On a tile cutter's fence slides a bracket. This arm is clamped on it, and tiles are pushed against the arm to repeat a width. Datum: clamp axis, z 0 at the bracket's underside, 1 mm above the tables; x along the arm.
- The arm sits on the bracket's plate, top z 8. The plate reaches 8 mm past the axis in x, and from 19.7 mm in front of it to 50.3 mm behind.
- An M6 knob with a 20 mm stud and a 22 mm hub clamps it.
- It must locate square and turned by 45 degrees, in 5 mm holes 28 mm from the axis at 157.5 and 202.5 degrees.
- The tile must touch the arm, never the bracket, at least 150 mm out, and tiles are as thin as 4 mm.
- A tile pushes with 50 N at the far end.
- 8,000 a year, used wet and gritty.

Thin tiles decide the shape. The arm sits on the plate at z 8 but must touch a tile only 4 mm thick, so its underside steps down to z 0 beyond the plate. The step starts 54 mm out; turned to 45 degrees, the plate's corner reaches only 41 mm.

It is moulded in PA6-GF30, which gives step, peg and ribs in one shot. The arm is 40 mm wide at its underside, so its face stands 20 mm from the axis and 0.3 mm ahead of the bracket. It reaches 179 mm out.

A 5 mm peg, 3.5 mm long, drops into either hole. The 50 N push at the end puts 50 x 179 / 28 = 320 N on it, or 16 MPa in shear before the knob's grip is counted. A post behind the peg ties it into the arm.

Round its solid hub the arm is hollow, with 3 mm side walls and cross ribs. The stud passes 12 mm of arm and still fills the plate.

CAD program (CadQuery, mm):

```python
"""Stop arm."""

from math import cos, radians, sin, tan
import cadquery as cq

SEAT_H = 8
STOP_ARM_W = 40
STOP_ARM_SPAN = (-47, 179)
STOP_ARM_H = 20
STOP_ARM_SWING = 45
PEG_R, PEG_D, PEG_L = 28, 5, 3.5  # a peg under the stop arm drops into the bracket, square or at the mitre


def polar(r, angle):
    return r * cos(radians(angle)), r * sin(radians(angle))


def outline(points, radius=0):
    """A polygon sketch; a third number is that corner's own radius."""
    corners = [p[:2] for p in points]
    sketch = cq.Sketch().polygon(corners + corners[:1])
    for p in points:
        if r := p[2] if len(p) > 2 else radius:
            corner = cq.selectors.NearestToPointSelector((p[0], p[1], 0))
            sketch = sketch.reset().vertices(corner).fillet(r)
    return sketch.reset()


def peg(at, along, d, length, taper):
    """A round boss, core or pin that narrows from its foot by its draft."""
    tip = d / 2 - length * tan(radians(taper))
    return cq.Workplane(obj=cq.Solid.makeCone(d / 2, tip, length, cq.Vector(*at), cq.Vector(*along)))


PEG_AT = polar(PEG_R, 180 - STOP_ARM_SWING / 2)


def under_stop_arm(depth):
    """The step that takes the bracket's plate; beyond it the arm reaches down to thin tiles"""
    return (
        cq.Workplane("XZ")
        .polyline([(-100, -depth), (60, -depth), (60, 0), (54, SEAT_H), (-100, SEAT_H)])
        .close()
        .extrude(2 * STOP_ARM_W, both=True)
    )


def stop_arm_shape(wall):
    (x0, x1), half = STOP_ARM_SPAN, STOP_ARM_W / 2 - wall
    roof = 1.2 * wall
    plan = outline([(x0 + wall, -8), (x0 + 12 + wall, -half), (x1 - wall, -half, 4), (x1 - wall, 2, 12), (x1 - 30, half, 20), (x0 + 12 + wall, half), (x0 + wall, 8)], 5)
    side = outline([(x0 + roof - 0.5, 0), (x1, 0), (x1, 11 - roof), (140, 15 - roof, 80), (80, 15 - roof, 80), (22, STOP_ARM_H - roof, 30), (x0 + roof, STOP_ARM_H - roof, 9 - roof)])
    # the plan stands 1 proud, and the side profile trims it to height
    body = cq.Workplane("XY").placeSketch(plan).extrude(STOP_ARM_H + 1, taper=1)
    return body.intersect(cq.Workplane("XZ").placeSketch(side).extrude(STOP_ARM_W, both=True))


def make_stop_arm():
    rib = [(1.1, STOP_ARM_H), (0.7, 0), (-0.7, 0), (-1.1, STOP_ARM_H), (1.1, STOP_ARM_H)]
    ribs = cq.Sketch().push([(x, 0) for x in (PEG_AT[0], 18, 64, 105, 150)]).polygon(rib).reset()
    room = (
        stop_arm_shape(3)
        .cut(peg((0, 0, STOP_ARM_H), (0, 0, -1), 14, STOP_ARM_H, 1))
        .cut(cq.Workplane("XZ").placeSketch(ribs).extrude(STOP_ARM_W, both=True))
    )

    # sunk truss pattern and finger grooves
    sunk = (
        cq.Workplane("XY", origin=(-30, 0, 5))
        .rarray(1, 8, 1, 3)
        .slot2D(15, 4)
        .extrude(STOP_ARM_H, taper=-1)
    )
    for x, way in ((58, 1), (76, -1), (124, 1), (142, -1)):
        triangle = outline([(x - 13, 12 * way), (x + 13, 12 * way), (x, -11 * way)], 1.5)
        sunk = sunk.union(
            cq.Workplane("XY", origin=(0, 0, 5)).placeSketch(triangle).extrude(STOP_ARM_H, taper=-1)
        )
    sunk = sunk.cut(stop_arm_shape(1))

    return (
        stop_arm_shape(0)
        .cut(room)
        .cut(under_stop_arm(1))
        .cut(peg((0, 0, SEAT_H), (0, 0, 1), 6.1, STOP_ARM_H, -0.5))
        .cut(sunk)
        .union(peg((*PEG_AT, SEAT_H), (0, 0, 1), PEG_D, STOP_ARM_H - SEAT_H - 2, -1))
        .union(peg((*PEG_AT, SEAT_H), (0, 0, -1), PEG_D, PEG_L, 3))
    )


result = make_stop_arm()
```
